- The lifting floor of a tape robot; it carries a carriage along an aisle.
- Datum: aisle centre (x), front wall (y), parking surface (z). Rear wall at y 587.
- Rails in the four corners, 9 mm deep, have 1.5 mm upright grooves at x ±99.5 that must guide it.
- Lift shafts in 7 mm bearings at x ±84.6, z 11.6, along y. In front, gear axes at x ±57 and 19 and a motor at x -19, all at z 20.5.
- Two 8 mm guide rods, 557 mm long, ends tapped M3, at x ±60, z 8.5.
- A belt at x 73.4 draws the carriage. Its motor, at y 45, stands on two M3 standoffs, 22 mm either side of its axis on a line turned 20° from x. Its idler is clamped by an M3 stud at y 559 and drawn back by an M3 screw through the rear end at z 6.6.
- A circuit board stands on four M3 standoffs at x -73 and -47, y 27 and 61.
- A cover over the front end lies at z 38, with M3 screws from above at x -86 and 38, y 25. A lock bolt runs through the front end in a 7 mm bearing at x 19, z 30.5.
- The carriage is 70 mm long, its deck at z 2 to 4. Its centre needs y 151 to 498, with a hard stop at each end.
- Over the rear end passes a cartridge, 105.4 mm wide, its underside at z 19.
- Ceiling at 130.5 mm; required rise 86.8 mm, to the upper tape drive.
- The whole robot weighs about 27 N.
- 3,000 a year.

The floor has to fit under a carriage deck 2 mm above the parking surface, so it can only be sheet: 1 mm galvanised steel, with 1 mm of air above it. The stiffness comes from its edges. Sides 12 mm high run along it, and the end plates hold rods and shafts.

The front plate rises to 36 mm to carry the gear row and the motor. The rear one reaches 18 mm at the shafts' bearings and is cut to 13 mm between them, so the cartridge passes 6 mm above it.

At each corner the side runs on as an upright tongue, 39 mm high, in the rail's groove with 0.25 mm each side. It keeps the gears in mesh. The tongues end at 42 mm, which leaves a rise of 88.5 mm.

Two tabs raised from the floor, facing each other 417 mm apart, stop the 70 mm carriage after 347 mm.

Turret punching and a press brake suit 3,000 a year: holes, tabs and tapped collars all come from one sheet.

The model, in CadQuery:

```python
"""Platform. Here the front wall stands at y 13 and the parking surface at z 1."""

from math import cos, radians, sin, sqrt
import cadquery as cq

T = 1
WALL_Y = 13
CROSS_Y = 600
COLUMN = 115
FIRST_COLUMN = 165
COLUMNS = [FIRST_COLUMN + COLUMN * k for k in range(4)]
SHAFT_TEETH = 20
LINK_TEETH = 38
SHAFT_Z = 12.6
LINK_Z = 21.5
MOTOR_HOLES = 22
LINKS_X = [LINK_TEETH * k for k in (1.5, 0.5, -0.5, -1.5)]
SHAFT_X = LINKS_X[0] + sqrt(((LINK_TEETH + SHAFT_TEETH) / 2) ** 2 - (LINK_Z - SHAFT_Z) ** 2)
DECK_X, DECK_Y, DECK_TOP = 100, (30, 589), 43
GUIDE_X = 60
GUIDE_Z = 9.5
BELT_X = 73.4
BELT_Z = 4.6
PULLEYS_Y = (58, 558)
BELT_W = 6
LOCK_R = 10
TRAVEL = (COLUMNS[0] - 1, COLUMNS[-1] + 1)
CARRIAGE_L = 70


def about(middle, size):
    return middle - size / 2, middle + size / 2


# On the front plate, (x, z)
LINK_POSTS = [(x, LINK_Z) for x in LINKS_X if x != LINKS_X[2]]
LIFT_MOTOR = (LINKS_X[2], LINK_Z)
LIFT_SCREWS = [(LINKS_X[2], z) for z in about(LINK_Z, MOTOR_HOLES)]
LOCK = (LINKS_X[1], LINK_Z + LOCK_R)

# On the floor, (x, y)
ROBOT_POSTS = [(x, y) for x in (-73, -47) for y in (40, 74)]
MOTOR_POSTS = [
    (BELT_X + s * 22 * cos(radians(20)), PULLEYS_Y[0] + s * 22 * sin(radians(20))) for s in (-1, 1)
]
IDLER_CLAMP = (BELT_X, PULLEYS_Y[1] + 14)
COVER_SCREWS = [(x, DECK_Y[0] + 8) for x in (-86, 38)]


def block(x, y, z):
    size = [abs(b - a) for a, b in (x, y, z)]
    return cq.Workplane("XY").box(*size).translate((sum(x) / 2, sum(y) / 2, sum(z) / 2))


front, rear = DECK_Y
width = about(0, 2 * DECK_X - 6)

# Floor with its side walls
sides = (
    block((-DECK_X, DECK_X), (front + 3, rear - 3), (T, 13))
    .edges("|Y and <Z").fillet(2 * T)
    .cut(
        block((-DECK_X + T, DECK_X - T), (front + 3, rear - 3), (2 * T, 13))
        .edges("|Y and <Z").fillet(T)
    )
)

# Floor with its front and rear plates
ends = (
    block(width, (front, rear), (T, 37))
    .edges("|X and <Z").fillet(2 * T)
    .cut(block(width, (front + T, rear - T), (2 * T, 37)).edges("|X and <Z").fillet(T))
    .cut(block(width, (rear - T, rear), (19, 37)))
    .cut(block(about(0, 2 * SHAFT_X - 16), (rear - T, rear), (14, 19)))  # the cartridge passes over
)
platform = sides.union(ends)

for x, _ in COVER_SCREWS:
    tab = (
        block(about(x, 14), (front, front + 13), (30, 39))
        .edges("|X and <Y and >Z").fillet(2 * T)
        .cut(
            block(about(x, 14), (front + T, front + 13), (30, 39 - T))
            .edges("|X and <Y and >Z").fillet(T)
        )
    )
    platform = platform.union(tab)

for s in (-1, 1):
    for tongue in ((WALL_Y + 2.3, front + 6), (rear - 6, CROSS_Y - 2.3)):  # run in the rails' grooves
        platform = platform.union(block(about(s * (DECK_X - T / 2), T), tongue, (4, DECK_TOP)))

# travel stops
for y, s in zip(TRAVEL, (-1, 1)):
    stop = y + s * (CARRIAGE_L + T) / 2
    platform = platform.cut(block(about(0, 16), (stop, stop + s * 5), (T, 2 * T)))
    platform = platform.union(block(about(0, 16), about(stop, T), (T, 5 + 1.5 * T)))

# Floor holes
platform = (
    platform.copyWorkplane(cq.Workplane("XY", origin=(0, 0, 2 * T)))
    .pushPoints([(0, y) for y in (200, 450)]).hole(25, 2 * T)  # finger holes
    .pushPoints(ROBOT_POSTS + MOTOR_POSTS).hole(4.2, 2 * T)
    .pushPoints([IDLER_CLAMP]).hole(3, 2 * T)
)

# Front plate holes
platform = (
    platform.copyWorkplane(cq.Workplane("XZ", origin=(0, front, 0)))
    .pushPoints(LINK_POSTS).hole(4.2, 2 * T)
    .pushPoints([(-SHAFT_X, SHAFT_Z), (SHAFT_X, SHAFT_Z), LOCK]).hole(7, 2 * T)
    .pushPoints([LIFT_MOTOR]).hole(10.2, 2 * T)
    .pushPoints(LIFT_SCREWS + [(-GUIDE_X, GUIDE_Z), (GUIDE_X, GUIDE_Z)])
    .cskHole(3.3, 4.7, 90, 2 * T)
)

# Rear plate holes, (z, x)
platform = (
    platform.copyWorkplane(cq.Workplane("ZX", origin=(0, rear, 0)))
    .pushPoints([(SHAFT_Z, -SHAFT_X), (SHAFT_Z, SHAFT_X)]).hole(7, 2 * T)
    .pushPoints([(GUIDE_Z, -GUIDE_X), (GUIDE_Z, GUIDE_X), (BELT_Z + BELT_W / 2, BELT_X)])
    .cskHole(3.3, 4.7, 90, 2 * T)
)

# Extruded holes, tapped M3, under the cover's screws
collars = cq.Workplane("XY", origin=(0, 0, 37)).pushPoints(COVER_SCREWS).circle((3 + T) / 2).extrude(T)
platform = (
    platform.union(collars)
    .copyWorkplane(cq.Workplane("XY", origin=(0, 0, 39)))
    .pushPoints(COVER_SCREWS).hole(3, 2 * T)
)

result = platform
```
